Four studs on the inside of a rescue buoy's deck carry the cage that holds its battery. This part anchors one stud in the moulded deck, over which a casualty's chest slides.

- Deck: HDPE wall, 3.5 mm thick. A dimple 4 mm deep, with a flat floor 28 mm across, has a 16 mm hole in its middle.
- Nothing may stand above the deck's surface, which is the datum.
- Stud: M5, with a knurled body 7 mm in diameter and 7 mm long that is melted into plastic. It points inward.
- The face round the stud lies 9.74 mm below the datum; shims rest on it.
- Load: 400 N along the stud, pulling inward, when the buoy hits the water.
- No leak path through the deck, in sea water and sun.
- Yearly need: 2,400.

A through hole for the stud would be a leak path, so this boss is blind. It is HDPE, which spin-welds to the deck and lets the stud's knurl melt in, and it is turned from bar.

The flange is 26 mm across and 4 mm thick: it fills the dimple's depth and ends flush with the deck. Two flats, 22 mm apart, take the driver. The inward pull presses the flange onto the wall, so the weld isn't peeled. About 290 mm² of flange lies on the dimple's floor.

The spigot is 15.94 mm in diameter and brings the whole length to 9.74 mm, where the shims rest. The stud's hole is 6.4 mm in diameter and 7.5 mm deep, half a millimetre more than the body, and leaves a floor of 2.24 mm. In a hole of 7 mm, as wide as the knurl, the knurl would find no plastic to melt into, and the stud would not hold the 400 N. At 6.4 mm, the knurl bites 0.3 mm deep all round. At 400 N, the shear round the stud is then 400 / (π × 7 × 7) = 2.6 MPa.

CAD program (CadQuery, mm):

```python
"""Deck boss. Blind, so that the deck stays closed; a stud is melted into its inner end. The deck's surface is z = 0, and z runs inward."""

import cadquery as cq

DECK_Y = 84  # flat on the bow for the casualty's chest
WELL_Y = -100
DIMPLE_DEEP = 4
DECK_PORT_D = 16
WELD_SEAM = 0.03  # round a boss's spigot: the melt from under its flange fills it
FLANGE_L = 3
BOSS_L = 24
DECK_SHIM = (5.2, 14, 1.5)  # bore, outside, thickness: chosen from 0 to 3 to suit each hull
SHELF_POST = 32
BATTERY_POST = 132
CRADLE_T = 4.76
CLAMP_Y = WELL_Y
CRADLE_Y = CLAMP_Y + BATTERY_POST + CRADLE_T
BASE_Y = CRADLE_Y + SHELF_POST
BASE_T = 4
DECK_FLANGE, DECK_STUD = (26, 22), (7, 7, 14)  # stud: its knurled body's diameter and length, its thread's length
STUD_HOLE_D = 6.4  # the stud's knurl melts 0.3 deep into its wall
STUD_Y = BASE_Y + BASE_T + DECK_SHIM[2]
DECK_BOSS_L = DECK_Y - STUD_Y


def meridian(outline):
    """The half section of a round piece, from (radius, z) corners."""
    return cq.Workplane("XZ").polyline(outline).close()


def boss_outside(flange, port, flange_l=FLANGE_L, length=BOSS_L):
    return [(flange[0] / 2 - 0.8, 0), (flange[0] / 2, 0.8), (flange[0] / 2, flange_l), (port / 2 - WELD_SEAM, flange_l), (port / 2 - WELD_SEAM, length - 1), (port / 2 - 0.6, length)]


DECK_BOSS = boss_outside(DECK_FLANGE, DECK_PORT_D, DIMPLE_DEEP, DECK_BOSS_L)
STUD_FLOOR = DECK_BOSS_L - DECK_STUD[1] - 0.5
outside = DECK_BOSS
inside = [(STUD_HOLE_D / 2, DECK_BOSS_L), (STUD_HOLE_D / 2, STUD_FLOOR), (0, STUD_FLOOR), (0, 0)]
flats = DECK_FLANGE[1]

section = meridian([*outside, *inside])
boss = section.revolve(360, (0, 0, 0), (0, 1, 0)).intersect(
    cq.Workplane("XY").box(2 * flats, flats, 2 * BOSS_L, centered=(True, True, False))
)

result = boss
```
